- Gives a robot vacuum's drive wheel its grip on tile, wood and thin rugs, and on the edges of sills up to 15 mm.
- Rim: ABS, 52 mm across and 16 mm wide, with a round bead in the middle, 1 mm high and about 3 mm wide.
- The axle runs 30 mm above the floor.
- Room in the wheel bay: 32 mm from the axle, 2 mm beyond the rim's inner face and 1.3 mm beyond its outer face at the axle's height. The walls lean in, to 1.5 and 0.8 mm at the wheel's top.
- Loads: 11 N standing, 75 N coming off a sill, 10 N of thrust either way.
- It must not creep round the rim or come off sideways.
- Each robot has two, which makes 200,000 a year.

Grip asks for something soft, and staying put asks for a bond. I mould TPE straight over the finished rim: no stretching on, no glue, and the bead locks it sideways. Only the bond stops it from creeping round, so the TPE must be a grade made to bond to ABS; common ones don't.

The tread is 60 mm across at the crown, to suit the axle's height, and 16 mm wide like the rim. That leaves 4 mm of rubber, 3 mm over the bead. The edges fall away by 1 mm in radius, so the wheel turns on the spot without scrubbing on a sharp corner.

For sill edges a smooth tread isn't enough; blocks have to hook on. Two rows of 24 grooves, 2.6 mm wide and 1.4 mm deep, run out at the tyre's sides. They are staggered by half a pitch, so an edge always meets a block in one row. Under the grooves 2.6 mm of rubber remains, and 1.7 mm at the bead.

The model, in build123d:

```python
"""Tyre."""

from build123d import *

DRAFT = 1
TYRE_D, TYRE_WIDE, HUB_D, TREADS = 60, 16, 52, 24


def oblong(x0, x1, y0, y1, r=0, grow=0):
    with BuildSketch() as sketch:
        with Locations(((x0 + x1) / 2, (y0 + y1) / 2)):
            Rectangle(abs(x1 - x0) + 2 * grow, abs(y1 - y0) + 2 * grow)
        if r:
            fillet(sketch.vertices(), r + grow)
    return sketch.sketch


def outline(*points, r=0):
    turning = sum(a[0] * b[1] - a[1] * b[0] for a, b in zip(points, points[1:] + points[:1]))
    with BuildSketch() as sketch:
        Polygon(*(points if turning > 0 else points[::-1]), align=None)
        if r:
            fillet(sketch.vertices(), r)
    return sketch.sketch


def drawn(sketch, z0, z1, draft=DRAFT, plane=Plane.XY):
    """The sketch, laid at z0 and drawn to z1; it narrows on the way by the draft (widens, if that is negative)."""
    way, solids = plane.z_dir * (1 if z1 > z0 else -1), []
    for face in sketch.faces():
        solid = Solid.extrude(face.moved(plane.offset(z0).location), way * abs(z1 - z0))
        if draft:
            sides = [f for f in solid.faces() if abs(f.normal_at().dot(way)) < 0.5]
            solid = solid.draft(sides, Plane(plane.offset(z0).origin, z_dir=way), draft)
        solids.append(solid)
    return Part(solids)


def pocket(*args, **words):
    add(drawn(*args, **words), mode=Mode.SUBTRACT)


def spun(*points, arc=360, start=0):
    """A profile of (radius, z) points revolved about z."""
    return Solid.revolve((Rot(0, 0, start) * (Plane.XZ * outline(*points))).face(), arc, Axis.Z)


def hub_outside():
    """The rim, with a bead that keys the tyre."""
    r, mid = HUB_D / 2, TYRE_WIDE / 2
    return spun((0, 0), (r - 0.15, 0), (r, mid - 1.5), (r + 0.9, mid - 1), (r + 1, mid), (r + 0.9, mid + 1), (r, mid + 1.5), (r - 0.15, TYRE_WIDE), (0, TYRE_WIDE))


mid, r = TYRE_WIDE / 2, TYRE_D / 2
with BuildPart() as tyre:
    add(spun((0, 0), (r - 1, 0), (r - 0.1, 1.2), (r, mid), (r - 0.1, TYRE_WIDE - 1.2), (r - 1, TYRE_WIDE), (0, TYRE_WIDE)))
    for edge, start in ((0, 0), (TYRE_WIDE, 180 / TREADS)):  # two staggered rows of tread
        with PolarLocations(0, TREADS, start):
            pocket(oblong(r - 1.5, r + 1, -1.3, 1.3), edge, mid + (0.6 if edge else -0.6))
    add(hub_outside(), mode=Mode.SUBTRACT)

result = tyre.part
```
